- Side wall of an arc chute in a 400 V, 3 kA circuit breaker. Two such walls hold seven steel arc plates apart and keep the arc off the case.
- Datum: the chute's front edge and the case's inner floor, on which the wall stands.
- Each plate is 1.2 mm thick and enters the wall with two tabs, 3.5 mm wide, centred 5 and 15 mm from the front edge. The lowest plate's middle is 7.6 mm above the floor, and the others follow at 4.4 mm pitch.
- The tabs' ends are spread to 4.5 mm on the outside, 1 mm from the plates' edges.
- The plates must stay insulated from one another.
- The cover comes down to 37 mm above the floor and keeps the chute in place. Front to back there is 20.3 mm.
- Exposed to the arc's heat and gas at every opening under load.
- 400,000 a year.

If the wall conducted, it would join the plates and the arc would not be split. It also has to stand beside the arc and take the staking of fourteen tabs without cracking.

Vulcanised fibre does this: it insulates, it is tough enough to stake against, and in the arc's heat it gives off gas that helps to cool the arc.

- **Outline:** 20 × 36.9 mm. That leaves 0.1 mm under the cover, so the chute is trapped without a fastener.
- **Thickness:** 1 mm, to suit where the tabs are spread.
- **Slots:** fourteen, each 3.6 × 1.2 mm. The 0.1 mm of extra length lets all the tabs enter together, while the height matches the plates, so they do not rattle. The spread ends overlap each slot by 0.45 mm at both sides.
- **Webs:** 3.2 mm between slots and to the front and back edges, and 2.3 mm above the top slots. All are over twice the thickness, so they do not tear in cutting or staking.

The part is flat, so a punch and die cuts slots and outline from sheet, and 400,000 a year pay for the tool. A rule die would not do: its bent steel strip cannot close round a slot 1.2 mm wide, nor hold it to the plates' thickness.

CAD program (build123d, mm):

```python
"""Chute cheek, lying flat: x runs from front to back and y upward.
The front edge is at x = 30, and the case's inner floor at y = 10."""

from build123d import *

SEAM = 47
PAD = 10
CHUTE_Y = (30, 50)
FIBRE_T = 1
PLATE_T, PLATES, PLATE_PITCH, PLATE_Z = 1.2, 7, 4.4, 17
TABS_Y, TAB_W = (35, 45), 3.5
CUT = Mode.SUBTRACT


def oblong(xs, ys):
    return Pos(sum(xs) / 2, sum(ys) / 2) * Face.make_rect(abs(xs[1] - xs[0]), abs(ys[1] - ys[0]))


with BuildPart() as cheek:
    with BuildSketch():
        add(oblong(CHUTE_Y, (PAD, SEAM - 0.1)))
        with Locations([(y, PLATE_Z + PLATE_T / 2 + k * PLATE_PITCH) for y in TABS_Y for k in range(PLATES)]):
            Rectangle(TAB_W + 0.1, PLATE_T, mode=CUT)
    extrude(amount=FIBRE_T)

result = cheek.part
```
